A palletizing robot ends in a standard tool flange, and its gripper hangs on a wider extension tube. This part goes between them. It comes off whenever a customer fits a gripper of his own.

Measured from the tool axis:
- Above: ISO 9409-1-50-4-M6 face. Pilot bore 31.5 mm, four M6 threads on a 50 mm circle at 45°, and a 6 mm dowel standing out 8 mm at radius 25 on the −y side.
- Below: extension flange 112 mm across, with a pilot ring 67.96 mm outside, 62 inside and 2 high, a hollow that stays 62 wide down to 8 below the flange's upper face, and six holes for M5 screws on a 96 mm circle from 0°. The screws come from below.
- An 8 mm air tube and a 3 mm lead pass through the middle, where the flange has a 25 mm way.
- Load: 107 N m of torque, 65 N m of bending.
- Need: 600 a year.

Almost every feature is round about one axis, so the part is turned in 6061, 112 mm across and 12 thick.

On top, a spigot of 31.46 mm, 4 high, centres it in the flange. The dowel only has to set the angle. If its hole were round as well, pilot and dowel would fight over the centre, so it gets a slot 7 mm long along the radius and 6.02 wide.

Four M6 screws at about 9 kN carry 4 × 9,000 × 0.15 × 0.025 = 135 N m by friction, more than the 107. Their heads sit in a recess 68 mm across and 3 deep. The same recess centres the extension, and the last 3 mm of each head stand in the extension's 62 mm hollow, below the ring.

Six M5 threads go through the full 12 mm on the 96 mm circle. A 25 mm bore continues the flange's way for tube and lead, and the upper rim tapers to 104 mm.

The model, in CadQuery:

```python
"""Adapter."""

import cadquery as cq

FIT = 0.04
H7 = 0.02
LEAD_IN = 0.5
TOOL_FLANGE = dict(circle=50, pilot=31.5, way=25)  # face to ISO 9409-1-50-4-M6
ADAPTER = dict(d=112, t=12, circle=96, recess=3)
DOWEL_SLOT = (7, 6 + H7)  # in the adapter, along the radius: the pilot centres it, and the dowel only clocks it
EXTENSION = dict(pilot=68)
CLEARANCE = {6: 6.6}

# (radius, z) corners
ADAPTER_PROFILE = [
    (TOOL_FLANGE["way"] / 2, 4),
    ((TOOL_FLANGE["pilot"] - FIT) / 2, 4),
    ((TOOL_FLANGE["pilot"] - FIT) / 2, 0),
    (ADAPTER["d"] / 2 - 4, 0),
    (ADAPTER["d"] / 2, -6),
    (ADAPTER["d"] / 2, -ADAPTER["t"]),
    (EXTENSION["pilot"] / 2, -ADAPTER["t"]),
    (EXTENSION["pilot"] / 2, ADAPTER["recess"] - ADAPTER["t"]),
    (TOOL_FLANGE["way"] / 2, ADAPTER["recess"] - ADAPTER["t"]),
]

adapter = (
    cq.Workplane("XZ")
    .polyline(ADAPTER_PROFILE)
    .close()
    .revolve(360, (0, 0), (0, 1))
    .faces(">Z or <Z")
    .edges()
    .chamfer(LEAD_IN)
)

# Threads are plain, at the major diameter.
adapter = (
    adapter.copyWorkplane(cq.Workplane("XY"))
    .pushPoints([(0, -TOOL_FLANGE["circle"] / 2)])
    .slot2D(*DOWEL_SLOT, angle=90)
    .cutBlind(-ADAPTER["t"])
    .polarArray(TOOL_FLANGE["circle"] / 2, 45, 360, 4)
    .hole(CLEARANCE[6])
    .polarArray(ADAPTER["circle"] / 2, 0, 360, 6)
    .hole(5)
)

result = adapter
```
